- Job: last idler in a robot vacuum's wheel drive. It takes torque from a small pinion and passes it to the output gear.
- Runs free on a fixed 2.5 mm m6 steel pin, between two fixed thrust faces at z = 0 and z = 12.6 mm.
- Driven by an acetal pinion: 13 teeth, module 0.7, shifted out 0.3, centre distance 15.4 mm, z = −0.4 to 4.6 mm. Ratio 31:13.
- Drives an acetal gear: 30 teeth, module 0.8, shifted in 0.3, centre distance 16.8 mm, z = 5.0 to 12.2 mm. Ratio 30:12.
- All teeth have a 20° pressure angle.
- The output gear's teeth pass over the driven side, which must end before z = 5.0 mm.
- 204 rpm, both ways; 0.3 N m at a jam; greased for life.
- Yearly need: 300,000.

Both mates are acetal, so I mould this gear in unfilled PA6: an unlike pair wears less, and there is no glass to scour the mates.

Wheel and pinion are one piece. The 31-tooth wheel is 4.2 mm wide and ends 0.6 mm short of the output gear's teeth. The 12-tooth pinion is 8 mm long and overhangs its mate by 0.2 mm. It is shifted out by 0.3 module, which avoids undercut. At a jam its teeth carry 0.3 / 0.0048 = 62.5 N. With a form factor of about 0.3 the root sees 36 MPa, which needs testing in damp nylon.

The bore is 2.65 mm, for 0.15 mm of play on the pin, and the gear floats 0.2 mm at each end. Recesses in both faces leave a 1.6 mm web inside the rim. Behind the pinion the wheel is still 2.9 mm thick and can sink. Three gates in a ring on that thick part fill the wheel evenly and pack it where it shrinks most; their pads end 0.5 mm below the face, clear of anything that rubs.

The model, in CadQuery:

```python
"""Third gear, turning about the Z axis. The brief's z = 0 is level 11.8 here; both count the same way."""

from math import acos, atan2, cos, degrees, hypot, pi, radians, sin, tan
import cadquery as cq


def polar(r, angle):
    return (r * cos(radians(angle)), r * sin(radians(angle)))


STAGES = [(0.7, 13, 31, 12, 16.2), (0.8, 12, 30, 16.8, 24)]
SHIFT, TOOTH_THINNING, PRESSURE_ANGLE, ROOT_RADIUS = 0.3, 0.07, 20, 0.38  # pinions are shifted out, wheels in; the root's radius is in modules
PIN_D = 2.5
PIN_PLAY = 0.15
HUB_D = 4.8
OVERHANG = 0.2
GEAR_WEB, GEAR_RIM = 1.6, 4.3  # the rim reaches so many modules inside the pitch circle
GATES, GATE_PAD_D, GATE_SUNK = 3, 1.8, 0.5  # pin gates in a ring behind the pinion; their pips stay under the wheel's face, clear of all that runs
GATE_DRAFT = 3
LEAD_IN = 0.3


def turned(profile):
    """A round body from its (radius, level) corners."""
    return cq.Workplane("XZ").polyline(profile).close().revolve(360, (0, 0, 0), (0, 1, 0))


def tooth_plan(module, teeth, shift, level):
    """Involute teeth with the rounded roots that the standard rack leaves, one of them centred on +X."""
    alpha, step = radians(PRESSURE_ANGLE), 360 / teeth
    pitch, corner = module * teeth / 2, module * ROOT_RADIUS
    base, tip, root = pitch * cos(alpha), pitch + module * (1 + shift), pitch - module * (1.25 - shift)
    thick = module * (pi / 2 + 2 * shift * tan(alpha)) - TOOTH_THINNING

    def half(r):
        return degrees(thick / 2 / pitch + tan(alpha) - alpha - tan(acos(base / r)) + acos(base / r))

    sunk = pitch - root - corner
    land = (pi * module - thick) / 2 - sunk * tan(alpha) - corner / cos(alpha)
    blend = []
    for slope in ((pi / 2 - alpha) * f for f in (0, 0.3, 0.55, 0.75, 0.9, 1)):
        x, y = sunk * tan(slope) + corner * sin(slope), root + corner * (1 - cos(slope))
        blend.append((hypot(x, y), step / 2 - degrees(atan2(x, y) - (sunk * tan(slope) - land) / pitch)))
    start = blend[-1][0]
    flank = [blend[-1], *((r, half(r)) for r in (start + (tip - start) * f for f in (0.05, 0.2, 0.4, 0.7, 1)))]

    plan = cq.Workplane("XY", origin=(0, 0, level)).moveTo(*polar(root, -blend[0][1]))
    for a in (step * k for k in range(teeth)):
        plan = (
            plan.spline([polar(r, a - angle) for r, angle in blend[1:]], includeCurrent=True)
            .spline([polar(r, a - angle) for r, angle in flank[1:]], includeCurrent=True)
            .threePointArc(polar(tip, a), polar(tip, a + half(tip)))
            .spline([polar(r, a + angle) for r, angle in flank[-2::-1]], includeCurrent=True)
            .spline([polar(r, a + angle) for r, angle in blend[-2::-1]], includeCurrent=True)
            .threePointArc(polar(root, a + step / 2), polar(root, a + step - blend[0][1]))
        )
    return plan.close()


def dished_wheel(hub_diameters):
    """The wheel: a recess in each face leaves a web in the middle. It is gated from its low-z face."""
    module, _, teeth, *faces = STAGES[0]
    rim = module * (teeth / 2 - GEAR_RIM)
    middle = sum(faces) / 2
    web = (middle - GEAR_WEB / 2, middle + GEAR_WEB / 2)
    wheel = tooth_plan(module, teeth, -SHIFT, faces[0]).extrude(faces[1] - faces[0])
    for d, face, floor in zip(hub_diameters, faces, web):
        wheel = wheel.cut(turned([(d / 2, face), (rim, face), (rim - 0.2, floor), (d / 2 + 0.2, floor)]))

    gate = faces[0] + GATE_SUNK
    r = GATE_PAD_D / 2
    r1 = r - (middle - gate) * tan(radians(GATE_DRAFT))
    pad = turned([(0, gate), (r1, gate), (r, middle), (0, middle)])
    for i in range(GATES):
        x, y = polar((hub_diameters[0] / 2 + rim) / 2, 360 * i / GATES)
        wheel = wheel.union(pad.translate((x, y, 0)))
    return wheel


def make_third_gear():
    (*_, top, bottom), (module, teeth, *_, pinion_bottom) = STAGES
    end, r = pinion_bottom + OVERHANG, (PIN_D + PIN_PLAY) / 2
    pinion = tooth_plan(module, teeth, SHIFT, bottom).extrude(end - bottom)
    bore = turned([(0, top), (r, top), (r, end - LEAD_IN), (r + LEAD_IN, end), (0, end)])
    return dished_wheel((HUB_D, module * (teeth + 3.2))).union(pinion).cut(bore)


result = make_third_gear()
```
